- Holds a soccer robot's deck 187 mm above its base plate, and carries the side wall and a crash rail. Heights are from the base plate's top, depths from the wall's inner face.
- Wall: M4 screws in pairs at heights 82 and 167, 6.5 mm either side of the post's middle.
- Rail: 6 mm thick, from depth 0.5 to 6.5, up to height 62. Two M4 screws at height 28, spaced as above.
- Deck: one M6 screw from above, at depth 10.
- Base plate: 6 mm thick, its edge at depth 6.8. One countersunk M6 screw from below, head 13.4 mm across; its depth is free.
- Load: 900 N inward at the rail.
- Indoors; 30 a year.

The post is a piece of 25 x 20 mm aluminium bar, sawn to 187 mm, with a milled rebate 6.5 mm deep and 62.5 mm high. The rail lies in the rebate and the wall on the face above, so one post locates both.

The foot's M6 thread sits at depth 14.5, not in the bar's middle. There the countersunk head ends at depth 7.8, 1 mm inside the plate's edge. In the middle it would overhang the edge.

Behind the rebate 13.5 mm is left. With 900 N at height 28 on a 187 mm span, the moment is 21 N m. Less the two screw holes, the section has 516 mm³, so the stress is 42 MPa, far below the alloy's yield.

The wall and rail screws stand in pairs, so two neighbouring walls can meet on one post, each with its own screw. The M6 threads are 17 mm deep.

CAD program (CadQuery, mm):

```python
"""Deck post. Z = 0 is the base plate's top. Y points to the wall, whose inner face is at Y = 10.
The heights among the constants count from the floor, 18 mm below the base plate's top."""

import cadquery as cq

PITCH = {3: 0.5, 4: 0.7, 5: 0.8, 6: 1.0}  # ISO metric coarse
FLOOR_GAP, BASE_T = 12, 6
BASE_TOP = FLOOR_GAP + BASE_T
DECK_TOP, DECK_T = 208, 3
DECK_Z = DECK_TOP - DECK_T
WALL_GAP = 0.5
RAIL_T = 6
RAIL_TOP = 80
RAIL_SCREW_Z = (FLOOR_GAP + RAIL_TOP) / 2
POST_W = 25
POST_T = 20
POST_THREAD = 17
POST_FOOT_IN = 4.5
WALL_SCREW_X = 6.5
WALL_SCREW_Z = (100, 185)
UP = (True, True, False)


def post_holes(heights):
    return cq.Workplane("XZ", origin=(0, POST_T / 2, -BASE_TOP)).pushPoints(
        [(x, z) for z in heights for x in (-WALL_SCREW_X, WALL_SCREW_X)]
    )


def drill(places, d, depth):
    """Holes that go along the workplane's normal from each place."""
    return places.circle(d / 2).extrude(depth)


def tap(places, d, depth):
    """Blind threads, drilled three pitches deeper."""
    return drill(places, d, depth).union(drill(places, d - PITCH[d], depth + 3 * PITCH[d]))


height = DECK_Z - BASE_TOP
screws = WALL_SCREW_Z

rebate = WALL_GAP + RAIL_T
result = (
    cq.Workplane("XY")
    .box(POST_W, POST_T, height, centered=UP)
    .cut(
        cq.Workplane("XY", origin=(0, (POST_T - rebate) / 2, 0))
        .box(POST_W, rebate, RAIL_TOP + WALL_GAP - BASE_TOP, centered=UP)
    )
    .cut(tap(cq.Workplane("XY", origin=(0, -POST_FOOT_IN, 0)), 6, POST_THREAD))
    .cut(tap(cq.Workplane("YX", origin=(0, 0, height)), 6, POST_THREAD))
    .cut(tap(post_holes(screws), 4, 10))
    .cut(drill(post_holes([RAIL_SCREW_Z]), 4, POST_T))
)
```
